- Visible face of the control panel on an outdoor supply box.
- Positions are from the middle of the box's flat top.
- Flat area available: 206 x 116 mm with 19 mm corners, bounded by a rain groove that must stay open.
- Keys come up through it at (-47, 1), 26 mm across, and at (-1, -7) and (38, -7), both 16 mm. They stand 1.2 mm above the top and move up and down.
- Light windows, 3 mm across, at (-8, 7), (6, 7), (31, 7) and (45, 7), end 0.2 mm above the top.
- Sun, splashes, wet fingers.
- 20,000 a year.

Film is enough here, since the keys pass through it and no press loads it. I use self-adhesive PET, 0.2 mm thick, which brings its surface level with the light windows. It has to be a UV-stabilised outdoor grade, as plain PET yellows and turns brittle in the sun. A steel-rule die cuts the outline and all seven holes in one stroke, so their positions agree with each other.

The sheet measures 184 x 92 mm and leaves at least 11 mm to the rain groove on every side, so a slightly crooked one doesn't hang over it. Corners of 8 mm radius are harder to peel than sharp ones. Each hole is 2 mm wider than its key or window. The film must not touch a moving key, or its edge would lift. With 0.3 mm a side, a sheet laid only 0.4° askew would already touch the large key, 47 mm from the middle; 1 mm a side has room for that and a shift of 0.6 mm besides.

CAD program (CadQuery, mm):

```python
"""Overlay."""

import cadquery as cq

PLAY = 1  # all round each key and window, for a sheet laid slightly askew
LABEL_T = 0.2
OVERLAY = (184, 92, 8)
KEYS = [(-47, 1, 26), (-1, -7, 16), (38, -7, 16)]  # x, y, diameter
LIGHTS, LIGHT_D = [(-8, 7), (6, 7), (31, 7), (45, 7)], 3

length, width, corner_r = OVERLAY
overlay = (
    cq.Workplane("XY")
    .rect(length, width)
    .extrude(LABEL_T)
    .edges("|Z")
    .fillet(corner_r)
)
for x, y, d in KEYS + [(*p, LIGHT_D) for p in LIGHTS]:
    overlay = overlay.cut(
        cq.Workplane("XY").center(x, y).circle(d / 2 + PLAY).extrude(LABEL_T)
    )

result = overlay
```
